Two welded side frames of a drone's landing gear are joined by removable cross rails. I need the socket on each leg that receives a rail's end: four per aircraft, 200 a year.

Datum: the point where the rail's axis meets the leg's axis. The leg is a 38 mm tube of 6061, leaning 19.5° from upright in the rail's plane. The rail is level, a 28 mm tube, and its end lies 30 mm from the datum. An upright M5 bolt crosses it at 62 mm.

In a 3 g landing the legs try to spread, which pulls 950 N along the rail. The frame is welded and painted before the rails go in, and they must still slide in by hand.

The socket has to be welded to a 6061 leg, so it is 6061 tube too, sawn and coped.

A 32 × 1.8 mm tube has a 28.4 mm bore, which leaves the 28 mm rail 0.4 mm to slide. The stub reaches 78 mm from the leg's axis, so it holds 48 mm of the rail and keeps 16 mm of metal beyond the bolt's centre.

One end is coped to the 38 mm leg at its 19.5° lean, so the weld runs round a close joint. The wall's section is about 170 mm², so 950 N gives under 6 MPa beside the weld, where the metal is soft.

A 5.5 mm hole goes through both walls for the M5 bolt. The bolt bears on them with 950 / (2 × 5 × 1.8) = 53 MPa.

The model, in CadQuery:

```python
"""Rail stub."""

import math
import cadquery as cq

ARM_Z = 960
CLEAR = {3: 3.4, 4: 4.5, 5: 5.5, 6: 6.6, 8: 9}
PLATE_T = 3
HUB_GAP = 62
DECK_Z = HUB_GAP / 2 + PLATE_T
BELLY_Z = -DECK_Z
SKID_X = 520
SKID_Z = 26
LEG_XY = 203
LEG_D = 38
PAD_T = 5
LEG_TOP_Z = ARM_Z + BELLY_Z - PAD_T
LEG_SPLAY = math.degrees(math.atan2(SKID_X - LEG_XY, LEG_TOP_Z - SKID_Z))
STUB_D = 32
STUB_WALL = 1.8
STUB_L = 78
STUB_BOLT = 62

cope = (
    cq.Workplane("XY")
    .cylinder(3 * LEG_D, LEG_D / 2)
    .rotate((0, 0, 0), (0, 1, 0), LEG_SPLAY)
)

bolt_hole = (
    cq.Workplane("XY")
    .center(STUB_BOLT, 0)
    .circle(CLEAR[5] / 2)
    .extrude(STUB_D, both=True)
)

# From the leg's axis at x = 0 inward.
stub = (
    cq.Workplane("YZ")
    .circle(STUB_D / 2)
    .circle(STUB_D / 2 - STUB_WALL)
    .extrude(STUB_L)
    .cut(cope)
    .cut(bolt_hole)
)

result = stub
```
